On a robot's right forearm this front plate ties the elbow drive to the claw and supports both fingers' gears, which load their pivots with up to 110 N each. From the elbow axis, with x toward the robot's left and y up the arm, the parts behind are threaded M3 at (-30, 16), (-30, -34), (36.5, 14), (36.5, -6), (36.5, -56) and (0, -124); the driving gear's 26 mm acetal hub comes through at (-19.5, -95), and the other gear's fixed pin, with a 6 mm pilot, stands behind it at (19.5, -95) and is held by an M4 screw with a 12 mm washer from the front. An 80 x 78 mm label is glued over the upper part of the front, across four of the six M3 screws, and a finger sweeps close in front round the driving hub, so the heads of the six M3 screws may not stand proud; the robot is one of a kind, so one is needed a year.

The two gear centres matter most, since their 39 mm spacing sets the mesh. I mill both seats from behind in one set-up, in 3 mm 6061.

The driving hub runs straight in a 26.1 mm bore. At 110 N on 26 x 3 mm the pressure is 1.4 MPa, easy for acetal on aluminium, so no bearing is bought. The pin's pilot has a 6 mm reamed hole.

All six screws are countersunk from the front, which keeps the face flat under the label.

The plate is 82 x 160 mm. Weight here loads elbow and shoulder, so a 54 x 64 mm window opens the upper half, five slots 7 mm wide follow below it, and two pockets near the claw, one of them L-shaped, leave a 1 mm skin. Two 7 mm holes below the pin, three small ones along one edge and a short slot at the end complete it.

The part in OpenSCAD (millimetres):

```openscad
// Right forearm front.

$fn = 96;
eps = 0.01;

WALL = 5;
PLATE = 3;
SKIN = 1;  // what a lightening pocket leaves
LEAD = 0.3;  // lead-in on seats, pilots and journals
CLEAR_2 = 2.4;
CLEAR_3 = 3.4;
PILOT = 6;
IDLER_FLANGE_T = 1;
GAP = 4;  // from a link, and from the ring of its idler bearing, to the cheek that carries it
UNIT_NEAR = -20;
UNIT_FAR = 38;
POST = 8;
HORN_FACE = 6;
POST_X = [UNIT_NEAR + POST / 2, UNIT_FAR - POST / 2];
SIDE_HOLE = 8;
FORK_HALF = 44;  // half the room between two cheeks
UNIT_FACE = FORK_HALF - HORN_FACE;
IDLER_WALL_T = WALL;
IDLER_WALL_HOLES = [-14, 6];
IDLER_WALL_TAP = WALL / 2;
IDLER_WALL_FACE = FORK_HALF - GAP - IDLER_FLANGE_T - IDLER_WALL_T;
UNIT_SCREWS = [for (x = POST_X) [x, UNIT_FACE - SIDE_HOLE]];
WALL_SCREWS = [for (x = IDLER_WALL_HOLES) [x, -IDLER_WALL_FACE - IDLER_WALL_TAP]];
FOREARM_W = 82;
FOREARM_TOP = 30;
FOREARM_L = 160;
FOREARM_SCREWS = [for (p = concat(UNIT_SCREWS, WALL_SCREWS)) [p[1], -p[0]]];
FOREARM_EDGE = -IDLER_WALL_FACE - IDLER_WALL_TAP;
FOREARM_END = -124;
FOREARM_SPACERS = [[0, FOREARM_END], [FOREARM_EDGE, -56]];
FOREARM_EDGE_HOLES = [for (y = [-69, -82, -95]) [FOREARM_EDGE, y]];
FOREARM_END_SLOT = [20, 4.5];
FOREARM_POCKETS = [[5, 38, -127, -111], [-38, 3, -120.5, -104], [-11, 3, -110, -82]];  // behind, from and to
FOREARM_SLOT_W = 7;
FOREARM_SLOT_PITCH = 13.5;
FOREARM_SLOTS = [-61, 36];  // their middle and length
FOREARM_WINDOW = [[-3, -7], 54, 64, 5];  // under the label
CLAW_MODULE = 1.5;
CLAW_TEETH = 26;
CLAW_Z = -95;
CLAW_HUB_D = 26;
CLAW_SEAT = CLAW_HUB_D + 0.1;
CLAW_X = CLAW_MODULE * CLAW_TEETH / 2;

module drill(d, points) {
    for (p = points)
        translate([p[0], p[1], -eps])
            cylinder(h = PLATE + 2 * eps, d = d);
}

// Screw holes with 90 degree heads, flush with the top of the plate.
module countersink(size, clear, points) {
    head = 1.12 * size;
    drill(clear, points);
    for (p = points)
        translate([p[0], p[1], PLATE - head])
            cylinder(h = head + eps, r1 = 0, r2 = head + eps);
}

// A fit through the plate, with a lead-in on its lower face.
module reamed(d, centre) {
    drill(d, [centre]);
    translate([centre[0], centre[1], -eps])
        cylinder(h = 2 * LEAD + eps, r1 = d / 2 + LEAD + eps, r2 = d / 2 - LEAD);
}

// A rounded rectangle between its edges.
module panel(x0, x1, y0, y1, radius = 1) {
    translate([x0 + radius, y0 + radius])
        offset(r = radius)
            square([x1 - x0 - 2 * radius, y1 - y0 - 2 * radius]);
}

// A rounded opening.
module window(centre, width, height, radius) {
    translate(centre)
        panel(-width / 2, width / 2, -height / 2, height / 2, radius);
}

// A slot along x, by its overall length.
module slot(length, width) {
    hull()
        for (side = [-1, 1])
            translate([side * (length - width) / 2, 0])
                circle(d = width);
}

module forearm_outline() {
    difference() {
        panel(-FOREARM_W / 2, FOREARM_W / 2, FOREARM_TOP - FOREARM_L, FOREARM_TOP, 2);
        window(FOREARM_WINDOW[0], FOREARM_WINDOW[1], FOREARM_WINDOW[2], FOREARM_WINDOW[3]);
        for (i = [-2:2])
            translate([i * FOREARM_SLOT_PITCH, FOREARM_SLOTS[0]])
                rotate(90)
                    slot(FOREARM_SLOTS[1], FOREARM_SLOT_W);
    }
}

module left_forearm_front() {
    difference() {
        linear_extrude(PLATE)
            forearm_outline();
        countersink(3, CLEAR_3, concat(FOREARM_SCREWS, FOREARM_SPACERS));
        reamed(CLAW_SEAT, [CLAW_X, CLAW_Z]);  // the drive gear's hub runs here
        reamed(PILOT, [-CLAW_X, CLAW_Z]);
        drill(7, [for (k = [1, -1]) [k * 6 - CLAW_X, CLAW_Z - 18]]);
        drill(CLEAR_2, FOREARM_EDGE_HOLES);
        translate([-CLAW_X, FOREARM_END - 1, -eps])
            linear_extrude(PLATE + 2 * eps)
                slot(FOREARM_END_SLOT[0], FOREARM_END_SLOT[1]);
        translate([0, 0, -eps])
            linear_extrude(PLATE - SKIN + eps)
                for (p = FOREARM_POCKETS)
                    panel(p[0], p[1], p[2], p[3], 3.5);
    }
}

mirror([1, 0, 0])
    left_forearm_front();
```
